This shaft carries one driven wheel of the rover out of its gearbox. Datum: the gearbox's mounting face, outward positive, in mm.

| Neighbour | From | To |
|---|---|---|
| Ball bearing 20 × 42 × 12 | −46 | −34 |
| Worm wheel, bore 20, 6 mm keyway | −34 | −13 |
| Ball bearing 20 × 42 × 12 | −10 | 2 |
| Pressed seal ring, bore 20 | 2 | 19 |
| Loose spacer, bore 20 | 19 | 134.5 |
| Wheel hub, bore 20, 6 mm keyway | 134.5 | 175.5 |

A 6 mm washer and an M12 lock nut, 14.4 mm high, hold the wheel on. The gearbox's end wall is at −47.2.

The wheel's middle is at 155. It loads the shaft with up to 490 N radially and 120 N sideways at the tread, 250 mm from the axis, and takes 60 N m when the motor stalls. Spacer and hub must slide on by hand. Outdoors, dusty; greased inside the gearbox. Four are needed.

The wheel hangs 159 mm beyond the middle of the outer bearing, so bending there governs: 490 × 0.159 = 78 N m, plus 120 × 0.25 = 30 N m from the side load, or 137 MPa in a 20 mm section. Stall torque adds 38 MPa of shear. C45 carries that easily. I turn the shaft on a centre, mill its keyways and blacken it.

A 24 mm collar, 3 mm long, fills the gap between worm wheel and outer bearing and locates both. The seats for bearings and seal ring are 20.01 mm. Beyond 19 mm the shaft drops to 19.96, so spacer and hub slide on.

Keyways are 6 mm wide and 3.5 deep, 20 mm long under the worm wheel and 32 mm under the hub. The full diameter ends at 172, 3.5 mm inside the hub, so the nut clamps the hub and never the shaft's shoulder. The M12 thread then runs to 198.5, past the nut.

The part in build123d (millimetres):

```python
"""Wheel shaft."""

from build123d import *

BEARINGS = {"6004": (20, 42, 12), "6005": (25, 47, 12), "6201": (12, 32, 10), "6805": (25, 37, 7)}
SLIP = 0.04
LEAD_IN = 0.5
K6 = 0.01
KEY = 6
KEY_SEAT = 3.5
HUB_W = 36
DISC_T = 2.5
WHEEL_AT = 155
SHAFT_D = 20
AXLE_THREAD = 23
FACE_W = 18
CASE_T = 44
CASE_FLOOR = 10
SEAL_RING_L = 17
SEAL_RING_AT = BEARINGS["6004"][2] - CASE_FLOOR
GEAR_KEY = 20
HUB_KEY = 32
GEAR_BOSS = 3
INNER_BEARING_AT = -CASE_T / 2 - FACE_W / 2 - GEAR_BOSS - 12
HUB_TO = WHEEL_AT + HUB_W / 2 + DISC_T


def outline(points, plane=Plane.XY, r=0):
    """A polygon on a plane, its corners rounded by r."""
    turn = sum(a[0] * b[1] - a[1] * b[0] for a, b in zip(points, points[1:] + points[:1]))
    with BuildSketch(plane) as sketch:
        Polygon(*(points if turn > 0 else points[::-1]), align=None)
        if r:
            fillet(sketch.vertices(), r)
    return sketch.sketch


def half_section(*points):
    """The half section (diameter, z) of a round piece; a third number chamfers that corner."""
    flat, drawn = [Vector(p[0] / 2, p[1]) for p in points], []
    for k, (p, v) in enumerate(zip(points, flat)):
        drawn += [v + (flat[n % len(flat)] - v).normalized() * p[2] for n in (k - 1, k + 1)] if len(p) > 2 else [v]
    return outline([(v.X, v.Y) for v in drawn], Plane.XZ)


collar, seat_end, shoulder = -CASE_T / 2 + FACE_W / 2, SEAL_RING_AT + SEAL_RING_L - 1, HUB_TO - 3.5
seat = SHAFT_D + K6
with BuildPart() as shaft:
    revolve(half_section((0, INNER_BEARING_AT), (seat, INNER_BEARING_AT, LEAD_IN), (seat, collar), (24, collar), (24, -CASE_FLOOR), (seat, -CASE_FLOOR),
                         (seat, seat_end), (SHAFT_D - SLIP, seat_end + 1), (SHAFT_D - SLIP, shoulder, LEAD_IN), (9.4, shoulder), (9.4, shoulder + 3.5),
                         (12, shoulder + 3.5), (12, HUB_TO + AXLE_THREAD, 1.2), (0, HUB_TO + AXLE_THREAD)), Axis.Z)
    with BuildSketch(Plane.YZ.offset(SHAFT_D / 2 - KEY_SEAT)):
        for z, length in ((-(CASE_T + GEAR_BOSS) / 2, GEAR_KEY), (WHEEL_AT, HUB_KEY)):
            with Locations((0, z)):
                SlotOverall(length, KEY, rotation=90)
    extrude(amount=KEY, mode=Mode.SUBTRACT)

result = shaft.part
```
